- Moves oil in a foot pump: driven down by a roller, raised by a spring.
- Datum: the solid floor under the pump, where the downstroke ends. Stroke 30.7 mm.
- Barrel: 16 mm reamed bore, from 5.5 to 91.5 mm above the floor, its lower edge broken 0.5 mm. The seal must stay inside it at both ends of the stroke.
- Roller: 22 mm in diameter, across the top. It touches at 139 mm above the floor when raised, and wanders from 4 mm on one side of the axis to 5.7 mm on the other.
- Spring cap: bored 16.2 mm, pushed up with 136 to 334 N. Its upper face must be held 4 mm below the top.
- Pressure up to 115 bar; about 2.6 kN under the roller.
- Mineral oil, some grit. 1,500 a year.

The roller's line contact decides the material. At 5.7 mm off the axis only about 10 mm of the flat top is under it, and 2.6 kN there gives some 930 MPa of contact pressure. Soft steel would dent, so the plunger is C45, turned, induction hardened above the seal groove and ground to 15.95 mm for the 16 mm bore.

Its length is 139 less the stroke: 108.3 mm. The end chamfers are only 0.5 mm, to keep the top flat wide.

The O-ring groove starts 7 mm from the lower end. At the bottom of the stroke the tip stands 5.5 mm out of the barrel, so the groove is still 1 mm inside the broken edge. The groove is 12.7 mm in diameter and 2.7 wide, which squeezes a 2 mm cord to 1.65.

A circlip groove 4 mm below the top holds the spring cap. The centre hole for grinding is in the lower end, away from the roller.

CAD program (FreeCAD, mm):

```python
"""Plunger."""

import FreeCAD as App
import Part
from FreeCAD import Vector
from math import cos, radians, sin, tan

CENTRE_DEPTH = 2.2  # of the centre holes in slender turned pieces
BLOCK_TOP = 140
PUMP_SEAT = 16
PEDAL_Z = 250
PEDAL_SWING = 55
ROLLER_AT = (-25, 24)
ROLLER_D = 22
PLUNGER_D, PLUNGER_PLAY, PLUNGER_GROOVE, PLUNGER_GROOVE_Z = 16, 0.05, 12.7, 7
CORD_GROOVE = 2.7  # width for an O-ring of 2
PUMP_STROKE = ROLLER_AT[1] - ROLLER_AT[0] * sin(radians(PEDAL_SWING)) - ROLLER_AT[1] * cos(radians(PEDAL_SWING))
PLUNGER_Z = BLOCK_TOP - PUMP_SEAT + PUMP_STROKE
PLUNGER_TOP = PEDAL_Z + ROLLER_AT[1] - ROLLER_D / 2
PLUNGER_L = PLUNGER_TOP - PLUNGER_Z
COVER_Z = PLUNGER_TOP - 4
CIRCLIP = {12: (11.5, 1, 1.8, 3.3), 16: (15.2, 1, 2.2, 3.7), 25: (23.9, 1.2, 3, 4.4), 28: (26.6, 1.5, 3.2, 4.7)}


def groove(d, z0, z1):
    """An outside groove down to d."""
    at = Vector(0, 0, z0)
    return Part.makeCylinder(d, z1 - z0, at).cut(Part.makeCylinder(d / 2, z1 - z0, at))


d, clip = PLUNGER_D - PLUNGER_PLAY, COVER_Z - PLUNGER_Z

# For the tailstock
centre_hole = Part.makeCone(CENTRE_DEPTH * tan(radians(30)), 0, CENTRE_DEPTH)

plunger = Part.makeCylinder(d / 2, PLUNGER_L)
plunger = plunger.makeChamfer(0.5, [e for e in plunger.Edges if isinstance(e.Curve, Part.Circle)])
plunger = plunger.cut(groove(PLUNGER_GROOVE, PLUNGER_GROOVE_Z, PLUNGER_GROOVE_Z + CORD_GROOVE))
plunger = plunger.cut(groove(CIRCLIP[PLUNGER_D][0], clip - 0.1, clip + CIRCLIP[PLUNGER_D][1]))
plunger = plunger.cut(centre_hole)

result = plunger
Part.show(result)
```
